- Drives the axle of a toy's swivelling wheel cage from an upright shaft above it.
- Datum: the axle's centre; heights go up from it.
- Shaft: 2 mm steel, knurled, its lower end at 3.5 mm. The part goes on from below.
- Partner: a 16-tooth crown wheel on the axle, module 0.5, 20 degrees. Its teeth lie between heights 3.8 and 5 mm, and between 2.2 and 3.25 mm from the shaft's axis. The ratio is 10:16.
- Below: the crown wheel's sleeve turns with the axle and reaches 2 mm up.
- Above: the cage's hub ends at 6.9 mm. When the toy is lifted, the cage hangs on this part.
- Torque: 3.5 mN m when a tyre slips, up to 31 if a child holds the wheels.
- Speed: 310 to 410 rpm, greased.
- One in each of 100,000 toys a year.

This gear also has to act as a stop on the end of a shaft. I mould it in acetal, with ten teeth as the ratio asks and a profile shifted outward by 0.3 of the module. That leaves 1.1 mm between the bore and the roots.

The bore is blind. The gear is pressed up until the shaft's end meets a 0.8 mm floor, which sets its height without a gauge. It then stands from 2.7 to 6.7 mm, covers the crown's teeth with over a millimetre to spare at each end, and leaves the cage's hub 0.2 mm of play. The press fit, 1.95 mm on a knurled 2 mm shaft, carries the cage when the toy is lifted. The bore is 3.2 mm deep; less its 0.3 mm lead-in and the 0.2 mm chamfer on the shaft's end, it grips over 2.7 mm.

The closed end can take the gate in its middle, away from the teeth. The 0.7 mm down to the sleeve is room for what the gate leaves standing.

Slipping tyres load a tooth with 3.5 / 2.5 = 1.4 N. A held wheel gives about 12 N, which must be tested.

CAD program (CadQuery, mm):

```python
"""Cage pinion. Z = 0 is its closed lower end, 2.7 mm above the axle's centre."""

import math
import cadquery as cq

MODULE, PRESSURE_ANGLE, BACKLASH = 0.5, 20, 0.1
CAGE_PINION = 10
SHIFT = {8: 0.4, 10: 0.3, 12: 0.3, 30: -0.3, 32: -0.4}  # by the number of teeth
TIGHT_D = 1.95
BORE_FLOOR = 0.8
CAGE_PINION_L = 4


def half_tooth(teeth, radius):
    """Half the angle that an involute tooth takes at that radius."""
    pressure = math.radians(PRESSURE_ANGLE)
    here = math.acos(min(MODULE * teeth / 2 * math.cos(pressure) / radius, 1))
    on_pitch = (math.pi / 2 + 2 * SHIFT[teeth] * math.tan(pressure) - BACKLASH / 2 / MODULE) / teeth
    return on_pitch + math.tan(pressure) - pressure - math.tan(here) + here


def tip_radius(teeth):
    return MODULE * (teeth / 2 + SHIFT[teeth] + 0.9)


def spur(teeth, low, high):
    """A spur gear's blank between two heights, with a tooth on +X."""
    root, tip = MODULE * (teeth / 2 + SHIFT[teeth] - 1.15), tip_radius(teeth)
    start = max(root, MODULE * teeth / 2 * math.cos(math.radians(PRESSURE_ANGLE)))
    middle = (start + tip) / 2

    def flank(k, radius, side):
        angle = 2 * math.pi * k / teeth + side * half_tooth(teeth, radius)
        return radius * math.cos(angle), radius * math.sin(angle)

    outline = cq.Workplane("XY", origin=(0, 0, low)).moveTo(*flank(0, root, -1))
    for k in range(teeth):
        if k > 0:
            outline = outline.lineTo(*flank(k, root, -1))
        if start > root:
            outline = outline.lineTo(*flank(k, start, -1))
        outline = (
            outline.threePointArc(flank(k, middle, -1), flank(k, tip, -1))
            .lineTo(*flank(k, tip, 1))
            .threePointArc(flank(k, middle, 1), flank(k, start, 1))
        )
        if start > root:
            outline = outline.lineTo(*flank(k, root, 1))
    return outline.close().extrude(high - low)


# The seat of a pin: a blind hole with a lead-in
result = (
    spur(CAGE_PINION, 0, CAGE_PINION_L)
    .faces(">Z")
    .workplane(origin=(0, 0, CAGE_PINION_L))
    .cskHole(TIGHT_D, TIGHT_D + 2 * 0.3, 90, depth=CAGE_PINION_L - BORE_FLOOR)
)
```
